A field rover's laser scanner tilts in front of a sloping face on its sensor head. This part holds the tilt axis.

Coordinates in mm from the middle of the axis: x along it, z out of the face.
- Face at z = −38, with two 2.9 mm screws at x = ±35.
- The scanner's cradle fills x = −41 to 39.5.
- A fixed 4 mm pin carries it at the positive end.
- A micro servo drives it from the negative end: body 22.8 × 12, reaching from 5.9 on one side of the axis to 16.9 on the other. Its flange screws are 28 apart, and its output boss ends at x = −42.
- The scanner sweeps a sphere of 45 radius, which dips into a hollow in the face.
- 0.18 N m of servo torque; sun, rain and twigs.

Ten a year.

The scanner has to swing through the very plane where this part is fastened. So the base is a 4 mm plate with a ring of 68 mm diameter in its middle, hollowed to the 45 mm sphere. Cut by the sphere alone, the hollow would end in a feather edge against the face. A 52 mm bore leaves a land 1.3 mm high there instead.

Two arms rise from the base, both 4 mm thick. The one at x = 40 tapers toward the pin, which is glued into a 4.1 mm hole. The one at x = −50 is wider and has a 23.4 × 12.6 mm window: the servo slides in from outside, and its flange is screwed to the arm.

Ten pieces a year with a spherical hollow and two arms suit sintering in PA12, which needs no supports or mould. The nylon is tough enough for knocks from twigs, and the servo's small screws cut their own thread in 1.8 mm holes.

The part in build123d (millimetres):

```python
"""Lidar yoke."""

from build123d import *

LIDAR_UP = 49
LIDAR_OUT = 38
LIDAR_SWEEP = 45
YOKE_NEAR, YOKE_FAR, YOKE_T, YOKE_HALF, YOKE_RING, YOKE_TAIL = 40, -50, 4, 10, 34, (22, -46)
YOKE_BORE = 52  # leaves a land 1.3 high at the foot of the hollow
X = Vector(1, 0, 0)
Z = Vector(0, 0, 1)
SIDES = (1, -1)


def block(x0, x1, y0, y1, z0, z1):
    return Solid.make_box(x1 - x0, y1 - y0, z1 - z0, Plane((x0, y0, z0)))


def pin(d, start, way, length):
    return Solid.make_cylinder(d / 2, length, Plane(start, z_dir=way))


def shape(points, radius=0):
    """A polygon; radius rounds all its corners, and a third number rounds that corner alone."""
    with BuildSketch(mode=Mode.PRIVATE) as s:
        flat = [p[:2] for p in points]
        turn = sum(a[0] * b[1] - a[1] * b[0] for a, b in zip(flat, flat[1:] + flat[:1]))
        Polygon(*(flat if turn > 0 else flat[::-1]), align=None)
        for x, y, *r in points:
            if r or radius:
                fillet(s.vertices().sort_by_distance((x, y, 0))[0], r[0] if r else radius)
    return s.sketch


def prism(outline, z0, z1, plane=Plane.XY):
    return Solid.extrude(plane.offset(z0) * outline.face(), plane.z_dir * (z1 - z0))


YOKE_SCREWS = [(s * 35, LIDAR_UP) for s in SIDES]


def lidar_sweep(wall=0):
    return Solid.make_sphere(LIDAR_SWEEP + wall, Plane(origin=(0, 0, 0), x_dir=Z, z_dir=X))


TILT_SERVO_HOLES = [5.5 - 14, 5.5 + 14]

with BuildPart() as p:
    add(block(YOKE_FAR - 4, YOKE_NEAR + 4, -YOKE_HALF, YOKE_HALF, -LIDAR_OUT, YOKE_T - LIDAR_OUT))
    add([pin(2 * YOKE_RING, (0, 0, -LIDAR_OUT), Z, YOKE_T), prism(shape([(9, -28), (16, -26), (YOKE_TAIL[0] + 2, YOKE_TAIL[1] + 1), (YOKE_TAIL[0] - 2, YOKE_TAIL[1])]), -LIDAR_OUT, YOKE_T - LIDAR_OUT)])
    add(lidar_sweep() & block(-YOKE_RING, YOKE_RING, -YOKE_RING, YOKE_RING, -LIDAR_OUT, YOKE_T - LIDAR_OUT), mode=Mode.SUBTRACT)
    add(pin(YOKE_BORE, (0, 0, -LIDAR_OUT), Z, YOKE_T), mode=Mode.SUBTRACT)
    add(prism(shape([(-YOKE_HALF, -LIDAR_OUT), (YOKE_HALF, -LIDAR_OUT), (5.5, 6, 5), (-5.5, 6, 5)]), YOKE_NEAR, YOKE_NEAR + 4, Plane.YZ))
    add(prism(shape([(-13, -LIDAR_OUT), (24, -LIDAR_OUT), (24, 10, 3), (-13, 10, 3)]), YOKE_FAR - 4, YOKE_FAR, Plane.YZ))
    cuts = [pin(3.2, (x, 0, -LIDAR_OUT), Z, YOKE_T) for x, _ in YOKE_SCREWS] + [pin(4.1, (YOKE_NEAR, 0, 0), X, 4), block(YOKE_FAR - 4, YOKE_FAR, -6.2, 17.2, -6.3, 6.3)]
    add(cuts + [pin(1.8, (YOKE_FAR - 4, y, 0), X, 4) for y in TILT_SERVO_HOLES], mode=Mode.SUBTRACT)

result = p.part
```
